- What it does: closes the open side of a ball shutoff, backs one of the ball's two seats and joins the valve to a pipe nipple.
- Measured from the ball's centre, the valve body has an M45 × 1.5 female thread from 21 to 10 mm. Its end face is 51 mm across. Anaerobic compound seals and locks this thread, as there is no O-ring in the joint.
- The ball is 40 mm with a 25 mm bore. Its seat ring is 32.9 mm across, and the O-ring behind it needs a floor at 17 mm.
- The nipple is 1 inch NPT male and goes in about 15 mm, some two turns past hand tight. The joint is made once, in the works, with sealant.
- The far face may lie up to 42 mm from the ball's centre.
- Pressure is 12.1 bar, and 24 bar on test. The shut ball can press on this side with 925 N.
- Drinking water to 82 °C, with under 0.25 % lead in the metal. Yearly need: 20,000.

Pressure, drinking water and two threads call for lead-free phosphor bronze. It is sand cast near to shape and turned, with stock left over the threads.

The spigot carries M45 × 1.5, with a relief behind the thread so that the 51 mm rim seats squarely on the body. At 12.1 bar the water pushes the piece out with 1.21 × π × 22.5² = 1,924 N, about 4 MPa of shear if half of its 6.5 mm of thread is counted.

The seat's pocket is 33 mm across with its floor at 17 mm, and a cone opens it towards the ball. From the other end comes the pipe socket, 14.7 mm of thread and 18 mm deep. A 2 mm web remains between the two floors, and the ball's 925 N bends it to about 40 MPa.

This keeps the far face at 37 mm. The socket is bored straight before threading, so crests are flat further in and the sealant matters. An octagon 38.5 mm across, with about 12 mm of its length free, takes a wrench.

The model, in CadQuery:

```python
"""End piece."""

from math import cos, radians
import cadquery as cq

NPT_1 = (33.1, 2.209)
END_M = (45, 1.5)
PORT_R = 12.5
END_X = -37
SEAM_X = -21
SHELL_R = 25.5
OCTAGON_AF = 38.5
NPT_DEPTH, SOCKET_DEPTH, RELIEF_R, MOUTH_R = 14.7, 18, 16.45, 16.7
SEAT_R = 16.5
SEAT_X = 17


def spin(outline):
    """Revolves an outline of (along, radius) points, closed to the X axis."""
    profile = [(outline[0][0], 0), *outline, (outline[-1][0], 0)]
    return cq.Workplane("XY").polyline(profile).close().revolve(360, (0, 0, 0), (1, 0, 0))


def flats(across, start, end, sides=6, chamfer=0.5):
    """Spanner flats along X, their corners turned off at both ends."""
    across_corners = across / cos(radians(180 / sides))
    corner = across_corners / 2 + 0.1
    edge = across / 2 - 0.1
    nut = (
        cq.Workplane("YZ")
        .workplane(offset=start)
        .polygon(sides, across_corners)
        .extrude(end - start)
    )
    return nut.intersect(spin([(start, edge), (start + chamfer, corner), (end - chamfer, corner), (end, edge)]))


def pipe_socket(mouth, way, size):
    """1 inch NPT female, from its countersunk mouth inward; in the relief a pipe has room for three and a half turns past hand tight."""
    end, floor, r = mouth + way * NPT_DEPTH, mouth + way * SOCKET_DEPTH, size[0] / 2
    return [(mouth, MOUTH_R), (mouth + way * (MOUTH_R - r), r), (end, r), (end, RELIEF_R), (floor, RELIEF_R), (floor, PORT_R)]


END_SPIGOT = [(SEAM_X, SHELL_R - 0.4), (SEAM_X, 21.4), (-18.5, 21.4), (-18.5, END_M[0] / 2), (-12, END_M[0] / 2), (-11, 21.5)]
END_BORE = [(-11, 18.5), (-13.5, SEAT_R), (-SEAT_X, SEAT_R), (-SEAT_X, PORT_R)]


def end_outside():
    body = (
        cq.Workplane("XY")
        .moveTo(SEAM_X - 4.5, 0)
        .lineTo(SEAM_X - 4.5, OCTAGON_AF / 2 - 1)
        .lineTo(SEAM_X - 4, SHELL_R - 2)
        .radiusArc((SEAM_X - 2, SHELL_R), 2.2)
        .lineTo(SEAM_X - 0.4, SHELL_R)
        .polyline(END_SPIGOT, includeCurrent=True)
        .lineTo(END_SPIGOT[-1][0], 0)
        .close()
        .revolve(360, (0, 0, 0), (1, 0, 0))
    )
    return body.union(flats(OCTAGON_AF, END_X, SEAM_X - 2, sides=8, chamfer=1.2))


result = end_outside().cut(spin(END_BORE + pipe_socket(END_X, 1, NPT_1)[::-1]))
```
